- A star-shaped inlay in a second colour for a round key on a children's toy; small fingers press on it.
- Datum: the key's axis at the floor of the recess; outward is positive; mm.
- The key is 30.6 across. Its face is a dome of 58 radius that peaks at 2.2, and the inlay must continue it.
- The recess will be cut to the star's outline.
- The floor is 1.4 thick, with two 2.0 holes, 5 above and 5 below the axis.
- Behind the floor stands a cross on the axis, 6.5 from end to end, with one bar in line with the holes.
- Loads: 90 N push; the same as a pull if a child gets hold of it. It mustn't come out, as it is small enough to swallow.
- Skin contact, indoors. 200,000 a year.

Since a loose star could be swallowed, it needs a fastening that a child can't undo. Two 1.8 mm pegs pass through the floor and are heat-staked to heads 3 mm across and 0.8 mm high. A 90 N pull gives 90 / (2 x 2.54) = 18 MPa in the pegs. The heads end 3.5 mm from the axis and so clear the cross.

ABS stakes well and carries its colour right through. The star is injection-moulded, parted at its flat back.

Its five points are rounded to 2.7 mm and the valleys to 2.4 mm, so no tip is sharp. That makes it 19 mm wide, well inside the key's rim. The top follows the 58 mm dome: 2.2 mm thick in the middle and still about 1.4 mm at the points. Flush with the key, it offers a fingernail no edge.

The part in FreeCAD (millimetres):

```python
"""Star."""

import math

import FreeCAD as App
import Part
from FreeCAD import Vector

PEG_D = 1.8
STAKE_D = 3
STAKE_H = 0.8
EAR_TOP = 45.3
EAR_DOME = 58
EAR_CEILING = 41.7
STAR_TIP, STAR_VALLEY, STAR_TIP_R, STAR_VALLEY_R = 13.4, 6.6, 2.7, 2.4  # the sharp star, and its roundings
STAR_FLOOR = 43.1
STAR_PEG = 5


def stake_length():
    """How far a peg stands out before it is staked."""
    return STAKE_H * (STAKE_D / PEG_D) ** 2


def star_outline():
    corners = []
    for k in range(10):
        radius = STAR_VALLEY if k % 2 else STAR_TIP
        angle = math.radians(90 + 36 * k)
        corners.append(Vector(radius * math.cos(angle), radius * math.sin(angle), 0))

    roundings = []
    for k, corner in enumerate(corners):
        r = STAR_VALLEY_R if k % 2 else STAR_TIP_R
        back = (corners[k - 1] - corner).normalize()
        ahead = (corners[(k + 1) % 10] - corner).normalize()
        half = back.getAngle(ahead) / 2
        reach = r / math.tan(half)
        middle = (back + ahead).normalize() * (r / math.sin(half) - r)
        roundings.append((corner + back * reach, corner + middle, corner + ahead * reach))

    edges = []
    for k, (start, middle, end) in enumerate(roundings):
        edges.append(Part.Arc(start, middle, end).toShape())
        edges.append(Part.LineSegment(end, roundings[(k + 1) % 10][0]).toShape())
    return Part.Face(Part.Wire(edges))


staked = True

top, under = EAR_TOP - STAR_FLOOR, STAR_FLOOR - EAR_CEILING
star = star_outline().extrude(Vector(0, 0, top + 1))

# the dome's poles and seam lie clear of the star
dome = Part.makeSphere(EAR_DOME)
dome.Placement = App.Placement(Vector(0, 0, top - EAR_DOME), App.Rotation(Vector(0, 1, 0), 90))
star = star.common(dome)

pegs = []
for y in (STAR_PEG, -STAR_PEG):
    length = under + (0 if staked else stake_length())
    pegs.append(Part.makeCylinder(PEG_D / 2, length, Vector(0, y, -length)))
    if staked:
        pegs.append(Part.makeCylinder(STAKE_D / 2, STAKE_H, Vector(0, y, -under - STAKE_H)))

result = star.multiFuse(pegs).removeSplitter()
Part.show(result)
```
